- Purpose: a soft, visible cover for the end of a steel clamp lever, pulled by gloved hands with about 150 N.
- Datum: the root of the fork at the lever's end.
- Before the root: a shank 6 mm thick, 12 mm deep at the root and about 14 mm deep 45 mm further back. Cover at least 40 mm of it.
- Beyond the root: two prongs, each 3 mm thick and 12 mm deep, turning outward through 72° on an 8 mm inside radius. Each runs 5 mm straight and ends in a 6 mm radius. A weld as deep as the prongs fills the fork between them to 3.5 mm beyond the root.
- The steel is welded and zinc plated beforehand.
- It must not slide off when the prongs are pulled, and has no fasteners.
- Damp stores, open trucks; 100,000 a year.

Because the prongs spread to 38 mm, a finished sleeve could not be pushed on without a lot of stretch. The grip is therefore soft PVC moulded over the plated lever, and the same prongs then keep it from sliding off.

The skin is 1.5 mm thick at the parting line, which runs 6 mm below the shank's top edge. From there both sides taper by 1.5° so that the mould can open, leaving about 1.3 mm near the edges. Those edges are rounded to 2 mm for the hand.

The cover follows both prongs round their tips, so no steel edge is left where fingers pull. On the shank it reaches back 48.5 mm from the root at the top and ends in a mouth slanted by 12°. The wall is thickest in the root of the fork, so the mould is gated there.

The part in FreeCAD (millimetres):

```python
"""Grip. The root of the fork is at x = 162.5, with the prongs toward +x; the shank's top edge is at y = 44.5 and the middle of its thickness at z = 0."""

from math import cos, radians, sin, tan
import FreeCAD as App
import Part
from FreeCAD import Vector

SHEET = 3
CHEEK_Z = 9.5
SHANK_TOP = 44.5
THROAT = (79, 29)
FORK_X, FORK, HORN_L = 162.5, 72, 5
FORK_R, HORN_W, BEAD_L = 8, 12, 3.5  # the steel under the grip, and the weld in the root of the fork
SKIN, GRIP_R, GRIP_X, GRIP_SLANT = 1.5, 2, 114, 12
DRAFT = 1.5
GRIP_MID = SHANK_TOP - HORN_W / 2


def plate(points, half):
    """An outline in x and y, extruded to half on each side of z = 0."""
    outline = Part.makePolygon([Vector(x, y, -half) for x, y in points + points[:1]])
    return Part.Face(outline).extrude(Vector(0, 0, 2 * half))


def horn(section):
    """One prong of the forked end: the section runs round the bend, straight on, and round the tip."""
    centre, axis = Vector(0, 0, FORK_R + SHEET / 2), Vector(0, -1, 0)
    face = Part.Face(section)
    upper = Part.makeBox(2 * HORN_W, 2 * HORN_W, 2 * HORN_W, Vector(-HORN_W, 0, -HORN_W))
    half = face.common(upper).Faces[0]
    bend = face.revolve(centre, axis, FORK)
    straight = face.extrude(Vector(HORN_L, 0, 0))
    tip = half.revolve(Vector(0, 0, 0), Vector(0, 0, -1), 180).translated(Vector(HORN_L, 0, 0))
    end = straight.fuse(tip).rotated(centre, axis, FORK)
    return bend.fuse(end).translated(Vector(FORK_X, GRIP_MID, SHEET / 2))


def fork(section):
    """Both prongs, half a turn apart about the middle of the grip."""
    prong = horn(section)
    return prong.fuse(prong.rotated(Vector(0, GRIP_MID, 0), Vector(1, 0, 0), 180))


def welded_handle():
    shank = plate(
        [THROAT, (FORK_X, SHANK_TOP - HORN_W), (FORK_X, SHANK_TOP), (THROAT[0], SHANK_TOP)],
        SHEET,
    )
    u, v = HORN_W / 2, SHEET / 2
    prongs = fork(Part.makePolygon([
        Vector(0, -u, -v), Vector(0, u, -v), Vector(0, u, v), Vector(0, -u, v), Vector(0, -u, -v),
    ]))
    weld = Part.makeBox(
        2 * BEAD_L, HORN_W, SHEET, Vector(FORK_X - BEAD_L, GRIP_MID - HORN_W / 2, -SHEET / 2)
    )
    return shank.fuse(prongs).fuse(weld)


def grip_section(half, bottom=SHANK_TOP - HORN_W):
    """The skin round steel that is 2 x half thick, about the parting line."""
    up, down, side, slope = HORN_W / 2 + SKIN, GRIP_MID - bottom + SKIN, half + SKIN, tan(radians(DRAFT))
    lean, turn = radians(DRAFT), radians(45 - DRAFT / 2)
    trim = GRIP_R * tan(turn)  # from the sharp corner to where the rounding starts

    def rounding(end):
        """Start, middle and finish of the rounded corner, from the narrow end to the drafted side."""
        v = side - end * slope - trim
        return [
            (end, v),
            (end - GRIP_R * (1 - cos(turn)), v + GRIP_R * sin(turn)),
            (end - trim * cos(lean), v + trim + trim * sin(lean)),
        ]

    right = rounding(up) + [(0, side)] + [(-u, v) for u, v in rounding(down)[::-1]]
    left = [Vector(0, u, -v) for u, v in right[::-1]]
    right = [Vector(0, u, v) for u, v in right]
    outline = []
    for p, following in ((left, right[0]), (right, left[0])):
        outline += [
            Part.Arc(p[0], p[1], p[2]),
            Part.LineSegment(p[2], p[3]),
            Part.LineSegment(p[3], p[4]),
            Part.Arc(p[4], p[5], p[6]),
            Part.LineSegment(p[6], following),
        ]
    return Part.Wire([curve.toShape() for curve in outline])


def grip_body():
    prongs = fork(grip_section(SHEET / 2))
    shank = Part.makeLoft(
        [
            grip_section(SHEET, THROAT[1]).translated(Vector(THROAT[0], GRIP_MID, 0)),
            grip_section(SHEET).translated(Vector(FORK_X, GRIP_MID, 0)),
        ],
        True,
        True,
    )
    # the slanted mouth
    mouth = plate(
        [
            (0, 0),
            (GRIP_X + SHANK_TOP * tan(radians(GRIP_SLANT)), 0),
            (GRIP_X, SHANK_TOP),
            (GRIP_X, 2 * SHANK_TOP),
        ],
        CHEEK_Z,
    )
    return prongs.fuse(shank).cut(mouth)


body, steel = grip_body(), welded_handle()

result = body.cut(steel).removeSplitter()
Part.show(result)
```
